A robotic mower needs an outer cover that sheds rain, stands years of sun and carries the lifting handles. In mm from the ground under the blade axis, x forward, z up, it clears 16 wide wheels, 170 across, centred at (70,±136,85) and (−70,±154,85), and a dome 84 across that rises to z 168 in the middle, and it screws down, with 4.2 × 16 tapping screws from below, on posts at (131/−146,±53,112). Two handles, pulled up with 120 N each, stand at (7,±137,204), closing in by 16° toward the front, on 20×11 feet at ±58 with M4 screws at ±54; round keys, 44 across, lie on the centreline at x 64 and −44; a cable junction hangs at (−100,0,158) and takes a 2.5 mm lead from each key and a 1.3 mm lead from each handle; bumpers hold by 5 mm studs along x at (y,z) (0,64), (±68,93), (±118,89), (±135,90) in front and (0,64), (±80,94), (±143,99), (±160,98) behind; 4,000 a year.

Sun and rain decide the material, ASA, and the many seats and bosses decide on an injection moulding, 3.5 mm thick. It is three blended ovals: an arch over each pair of wheels, 207 mm high in front and 211 mm behind, and a 191 mm hump that clears the dome's middle by 19 mm and leaves room for cables.

The wheel openings stay about 20 mm clear of the wheels. The front ones have half-axes of 108 and 103 mm, which leaves the full wall beside the oval holes and 19 mm to the wheels. Openings 5 mm larger all round would shave that wall from 3.5 mm to about 1.5 mm at (5,±130), and to nothing at about (5,±137). Slots drain the valley between the arches on each side.

Keys and handle feet sit in sunk seats with full walls behind them. One handle pulled alone puts 120 × 190 / 106 = 215 N on the two posts beside it. Each screw bites into a 9 mm boss, which two gussets brace.

The skirt leans by 2° to leave the mould. The 14 bumper holes run across the mould's pull, so they are drilled afterwards and the mould needs no slides for them. Pairs of pegs inside grip three of the four leads.

The part in CadQuery (millimetres):

```python
"""Shell."""

import math
import cadquery as cq

POSTS = [(x, s * 53) for x in (-146, 131) for s in (-1, 1)]
POST_Z = 112
SHELL_WALL, SKIRT_Z, SKIRT_DRAFT = 3.5, 38, 2
FRONT_ARCH = dict(x=78, z=87, outer=-5, inner=-2, rows=[(0, 76), (40, 80), (60, 85), (80, 94), (100, 113), (122, 120), (136, 117), (144, 110), (149, 100), (154, 93), (180, 89)])
REAR_ARCH = dict(x=-76, z=93, outer=-14, inner=7, rows=[(0, 70), (65, 75), (95, 85), (125, 103), (153, 118), (165, 116), (172, 111), (177, 102), (180, 94)])
HUMP_Z, HUMP_FULL = 80, 2.1
HUMP = [(0, 171, 176, 111), (15, 167, 176, 110), (30, 158, 175, 107), (45, 150, 174, 101), (60, 143, 172, 95), (80, 135, 169, 89), (100, 125, 163, 85), (125, 110, 140, 74), (180, 80, 80, 50)]
CREASE_BLEND, HUMP_BLEND = 5, 14
SKIN_ROWS = [*range(0, 121, 10), 128, 134, 139, 143, 146, 149, 153, 158, 163, 168, 172, 175, 178, 180]
FRONT_LIP = dict(x=66, z=87, long=108, high=103, y=122)  # the wheel openings, cut from y outward; a larger front one would thin the wall beside the oval holes
REAR_LIP = dict(x=-59, z=80, long=117, high=118, y=150)
LIP_CUSP = 14
OVAL = dict(at=(-11, 130), long=16, wide=9, turn=42)
DRAIN = dict(at=(-3, 100), slots=3, pitch=10, size=(7, 4), turn=-28)
SHELL_BOSS_D, SHELL_BOSS_FLOOR = 9, 3
KEYS_X = (64, -44)
KEY_D = 44
KEY_SINK = 3.2
KEY_LEAD_Y, KEY_LEAD_D = 13, 2.5
JUNCTION_AT = (-100, 0, 158)
LEAD_GRIPS, GRIP_DEPTH, GRIP_PEG = [(5, KEY_LEAD_Y, 0, KEY_LEAD_D), (-46, -105, 90, 1.3), (-46, 105, 90, 1.3)], 12, 3
HANDLE_AT, HANDLE_TOE = (7, 137, 204), 16
HANDLE_SCREWS = 108
FOOT_AT = 58
FOOT_L = 20
FOOT_W = 11
FOOT_PLAY = 0.7
BUMPER_LAP = 4
FRONT_BUMPER = dict(way=1, lower=[(0, 46), (20, 46.5), (35, 49), (52, 57), (69, 71), (80, 81), (91, 86), (100, 83), (108, 76), (127, 71), (141, 77), (149, 86), (154, 100)],
                    studs=[(0, 64), (68, 93), (118, 89), (135, 90)])
REAR_BUMPER = dict(way=-1, lower=[(0, 46), (25, 46.5), (45, 49), (65, 57), (86, 72), (102, 85), (116, 91), (128, 89), (140, 86), (155, 83), (168, 85), (177, 90), (183, 100)],
                   studs=[(0, 64), (80, 94), (143, 99), (160, 98)])
STUD_D = 5


def tan(degrees):
    return math.tan(math.radians(degrees))


def polar(r, degrees):
    return r * math.cos(math.radians(degrees)), r * math.sin(math.radians(degrees))


def place(x, y, z=0, turn=0):
    """A location that is turned about z."""
    return cq.Location((x, y, z), (0, 0, 1), turn)


def peg(d, root, tip, draft=1.0):
    """A boss or a core pin of diameter d at its tip, which thickens toward its root."""
    length = abs(tip - root)
    return cq.Solid.makeCone(d / 2 + length * tan(draft), d / 2, length, cq.Vector(0, 0, root), cq.Vector(0, 0, tip - root))


def rib(length, thick, root, tip, draft=0.75):
    grow = 2 * abs(tip - root) * tan(draft)
    return (
        cq.Workplane("XY", origin=(0, 0, root))
        .rect(length + grow, thick + grow)
        .workplane(offset=tip - root)
        .rect(length, thick)
        .loft(ruled=True)
        .val()
    )


def faired(rows, y):
    """The sizes of a table at |y|, on curves that pass through its rows and never overshoot them."""
    y = abs(y)
    k = min(sum(r[0] <= y for r in rows), len(rows) - 1) - 1
    rate = lambda i, c: (rows[i + 1][c] - rows[i][c]) / (rows[i + 1][0] - rows[i][0])

    def slope(i, c):
        if i in (0, len(rows) - 1):
            return rate(i - 1, c) if i else 0
        p, q = rate(i - 1, c), rate(i, c)
        return 2 * p * q / (p + q) if p * q > 0 else 0

    h = rows[k + 1][0] - rows[k][0]
    t = (y - rows[k][0]) / h
    return [(1 + 2 * t) * (1 - t) ** 2 * rows[k][c] + t * (1 - t) ** 2 * h * slope(k, c) + t * t * (3 - 2 * t) * rows[k + 1][c] + t * t * (t - 1) * h * slope(k + 1, c) for c in range(1, len(rows[0]))]


def ovals(y):
    """Rear arch, front arch and hump at y: centre x and z, reach backward and forward, height, fullness."""
    (rear,), (front,), (nose, tail, rise) = faired(REAR_ARCH["rows"], y), faired(FRONT_ARCH["rows"], y), faired(HUMP, y)
    return [(REAR_ARCH["x"], REAR_ARCH["z"], rear + REAR_ARCH["outer"], rear + REAR_ARCH["inner"], rear, 2),
            (FRONT_ARCH["x"], FRONT_ARCH["z"], front + FRONT_ARCH["inner"], front + FRONT_ARCH["outer"], front, 2),
            (0, HUMP_Z, tail, nose, rise, HUMP_FULL)]


def gaps(x, y, z, lean=tan(SKIRT_DRAFT) / HUMP[0][1]):
    """About how far a point lies outside each of the three ovals."""
    x *= 1 + (z - HUMP_Z) * lean
    return [((abs((x - cx) / (ahead if x > cx else behind)) ** n + (max(z - cz, 0) / high) ** n) ** (1 / n) - 1) * high for cx, cz, behind, ahead, high, n in ovals(y)]


def outside(x, y, z):
    """About how far a point lies outside the skin: the three ovals, with blends where they meet."""
    blend = lambda a, b, size: min(a, b) - size / 3 * max(1 - abs(a - b) / (2 * size), 0) ** 3
    rear, front, hump = gaps(x, y, z)
    return blend(blend(rear, front, CREASE_BLEND), hump, HUMP_BLEND)


def crossing(f, low, high, steps=19):
    """Where f turns from negative to positive."""
    for _ in range(steps):
        middle = (low + high) / 2
        low, high = (middle, high) if f(middle) < 0 else (low, middle)
    return low


def skin_normal(x, y, z, step=0.25):
    return cq.Vector(outside(x + step, y, z) - outside(x - step, y, z), outside(x, y + step, z) - outside(x, y - step, z), outside(x, y, z + step) - outside(x, y, z - step)).normalized()


def skin_x(way, y, z):
    return way * crossing(lambda x: outside(way * x, y, z), 60, 220)


def skin_z(x, y):
    return crossing(lambda z: outside(x, y, z), HUMP_Z, 230)


def skin_section(y, count=26):
    """Points and normals of the section at y, from nose to tail; they crowd at the crease between the arches."""
    spot = lambda r, a: (r * math.cos(a), y, SKIRT_Z + r * math.sin(a))
    ray = lambda a: spot(crossing(lambda r: outside(*spot(r, a)), 40, 260), a)
    crease = crossing(lambda a: (g := gaps(*ray(a)))[1] - g[0], 1, 2)
    shares = [(k > 0, abs(k) / count) for k in range(-count, count + 1)]
    points = [ray(crease + (math.pi * behind - crease) * (0.3 * u + 1.4 * u ** 2 - 0.7 * u ** 3)) for behind, u in shares]
    return [(cq.Vector(*p), skin_normal(*p)) for p in points]


def skin(depth=0):
    """All that lies under the shell's outer face, or under a face so much deeper: one loft from side to side."""
    half = [[p - n * depth for p, n in skin_section(y)] for y in SKIN_ROWS]
    rows = [[cq.Vector(p.x, -p.y, p.z) for p in row] for row in half[:0:-1]] + half
    sections = [cq.Wire.assembleEdges([cq.Edge.makeSpline(row, parameters=list(range(len(row))))]) for row in rows]
    face = cq.Solid.makeLoft(sections).Faces()[0]
    return cq.Solid.extrudeLinear(face, cq.Vector(0, 0, -250 - 5 * depth))


def both_sides(rows, lift=0):
    return [(-y, z + lift) for y, z in rows[:0:-1]] + [(y, z + lift) for y, z in rows]


def lip_point(lip, angle, out=0):
    """A point (x, z) on the oval of a wheel opening, or so far outside it."""
    c, s = polar(1, angle)
    nx, nz = c / lip["long"], s / lip["high"]
    n = math.hypot(nx, nz)
    return lip["x"] + lip["long"] * c + out * nx / n, lip["z"] + lip["high"] * s + out * nz / n


def lip_foot(lip):
    """The angle at which the oval of a wheel opening gives way to straight sides."""
    return math.degrees(math.asin(4 / lip["high"]))


def wheel_openings():
    """What is cut away over the wheels of both sides; the cusp between the two openings is rounded."""
    front_foot, rear_foot = lip_foot(FRONT_LIP), lip_foot(REAR_LIP)
    front_start, front_end = lip_point(FRONT_LIP, front_foot), lip_point(FRONT_LIP, 180 - front_foot)
    rear_end = lip_point(REAR_LIP, 180 - rear_foot)

    # the round of the cusp touches both ovals
    rear_angle = lambda x: crossing(lambda b: x - lip_point(REAR_LIP, b, LIP_CUSP)[0], 0, 180, 50)

    def rear_above(a):
        x, z = lip_point(FRONT_LIP, a, LIP_CUSP)
        return lip_point(REAR_LIP, rear_angle(x), LIP_CUSP)[1] - z

    front_touch = crossing(rear_above, 90, 150, 50)
    x, z = lip_point(FRONT_LIP, front_touch, LIP_CUSP)
    rear_touch = rear_angle(x)

    outer = (
        cq.Workplane("XZ", origin=(0, -REAR_LIP["y"], 0))
        .moveTo(front_start[0] + 12, -300)
        .lineTo(*front_start)
        .ellipseArc(FRONT_LIP["long"], FRONT_LIP["high"], front_foot, front_touch)
        .threePointArc((x, z - LIP_CUSP), lip_point(REAR_LIP, rear_touch))
        .ellipseArc(REAR_LIP["long"], REAR_LIP["high"], rear_touch, 180 - rear_foot)
        .lineTo(rear_end[0] - 12, -300)
        .close()
        .extrude(120)
    )
    return (
        cq.Workplane("XZ", origin=(0, -FRONT_LIP["y"], 0))
        .moveTo(front_start[0] + 12, -300)
        .lineTo(*front_start)
        .ellipseArc(FRONT_LIP["long"], FRONT_LIP["high"], front_foot, 180 - front_foot)
        .lineTo(front_end[0] - 12, -300)
        .close()
        .extrude(REAR_LIP["y"] - FRONT_LIP["y"])
        .union(outer)
        .mirror("XZ", union=True)
    )


def below_rim(bumper):
    """What lies under the shell's lower edge at one end; this edge hides behind the bumper."""
    rows = both_sides(bumper["lower"][:-1], BUMPER_LAP)
    return (
        cq.Workplane("YZ")
        .moveTo(*rows[0])
        .spline(rows[1:], includeCurrent=True)
        .lineTo(280, rows[-1][1])
        .lineTo(280, -320)
        .lineTo(-280, -320)
        .lineTo(-280, rows[0][1])
        .close()
        .extrude(280 * bumper["way"])
    )


def handle_place(side, along):
    x, y, z = HANDLE_AT
    return place(x, side * y, z, -side * HANDLE_TOE) * place(along, 0)


def handle_screw_places():
    return [handle_place(side, end * HANDLE_SCREWS / 2) for side in (-1, 1) for end in (-1, 1)]


def key_place(x):
    """The floor of a key's seat."""
    top = (x, 0, skin_z(x, 0))
    normal = skin_normal(*top)
    return cq.Plane(cq.Vector(*top) - normal * KEY_SINK, xDir=(normal.z, 0, -normal.x), normal=normal)


def key_lead(x):
    """Where a key's lead passes its seat."""
    return key_place(x).toWorldCoords((0, math.copysign(KEY_LEAD_Y, x), 0))


def oval_plug(long, wide, low, high, draft):
    """An oval cutter that widens upward."""
    return (
        cq.Workplane("XY", origin=(0, 0, low))
        .ellipse(long + low * tan(draft), wide + low * tan(draft))
        .workplane(offset=high - low)
        .ellipse(long + high * tan(draft), wide + high * tan(draft))
        .loft(ruled=True)
        .val()
    )


def key_well(x, grow):
    seat, r = key_place(x), KEY_D / 2 + 0.7
    plug = oval_plug(r * seat.zDir.z + grow, r + grow, -14, 12, 4).moved(cq.Location(seat.origin))
    return cq.Workplane(seat).workplane(offset=-grow).rect(150, 150).extrude(80).intersect(plug).val()


def shell_cuts():
    """Seats, openings and holes that are sunk from the outside."""
    cuts = [cut for x in KEYS_X for cut in (key_well(x, 0), rib(6, 4, 3, -7, 2).moved(cq.Location(key_lead(x))))]
    for side in (-1, 1):
        x, y = OVAL["at"]
        cuts.append(oval_plug(OVAL["long"], OVAL["wide"], -16, 24, 3).moved(place(x, side * y, skin_z(x, y), side * OVAL["turn"])))
        for k in range(DRAIN["slots"]):
            dx, dy = polar((k - (DRAIN["slots"] - 1) / 2) * DRAIN["pitch"], DRAIN["turn"])
            x, y = DRAIN["at"][0] + dx, DRAIN["at"][1] + dy
            cuts.append(rib(*DRAIN["size"], 6, -8, 3).moved(place(x, side * y, skin_z(x, y), side * DRAIN["turn"])))
        cuts += [oval_plug(FOOT_L / 2 + FOOT_PLAY, FOOT_W / 2 + FOOT_PLAY, 0, 12, 3).moved(handle_place(side, end * FOOT_AT)) for end in (-1, 1)]
    return cuts + [peg(4.4, 1, -SHELL_WALL - 1).moved(at) for at in handle_screw_places()]


def shell_pads():
    """Bosses and the walls behind the seats, on the inside."""
    x, y, z = JUNCTION_AT
    junction = peg(7, skin_z(x, y) + 4, z).cut(peg(2.7, z - 1, z + 11.5, 0.5))
    pads = [junction.moved(place(x, y)), *(key_well(at, SHELL_WALL) for at in KEYS_X)]
    pads += [oval_plug(FOOT_L / 2 + SHELL_WALL, FOOT_W / 2 + SHELL_WALL, -SHELL_WALL, 10, 3).moved(handle_place(side, end * FOOT_AT)) for side in (-1, 1) for end in (-1, 1)]
    for x, y in POSTS:
        top = skin_z(x, y)
        post = (
            cq.Workplane(obj=peg(SHELL_BOSS_D, top + 8, POST_Z, 0.75))
            .union(rib(24, 1.5, top + 12, POST_Z + 4, 0.6).moved(place(math.copysign(12, x), 0)))
            .union(rib(1.5, 18, top + 12, POST_Z + 4, 0.6))
            .cut(peg(3.1, POST_Z - 1, top - SHELL_BOSS_FLOOR - 3, 0.5))
        )
        pads.append(post.val().moved(place(x, y)))
    for x, y, turn, d in LEAD_GRIPS:
        grip = place(x, y, skin_z(x, y) - GRIP_DEPTH, turn)
        pads += [peg(GRIP_PEG, GRIP_DEPTH, -4).moved(grip * place(0, s * (d + GRIP_PEG + 0.1) / 2)) for s in (-1, 1)]
    return pads


def stud_holes(bumper):
    """Where the studs pass the shell's outer face."""
    return [cq.Solid.makeCylinder(STUD_D / 2, 16, cq.Vector(skin_x(bumper["way"], y, z) - 8, y, z), cq.Vector(1, 0, 0)) for y, z in both_sides(bumper["studs"])]


def shell_room():
    return skin(SHELL_WALL).cut(*shell_pads()).clean()


shell = (
    cq.Workplane(obj=skin())
    .cut(shell_room())
    .cut(below_rim(FRONT_BUMPER))
    .cut(below_rim(REAR_BUMPER))
    .cut(wheel_openings())
    .cut(cq.Workplane().newObject(shell_cuts()))
    .cut(cq.Workplane().newObject(stud_holes(FRONT_BUMPER) + stud_holes(REAR_BUMPER)))
)

result = shell
```
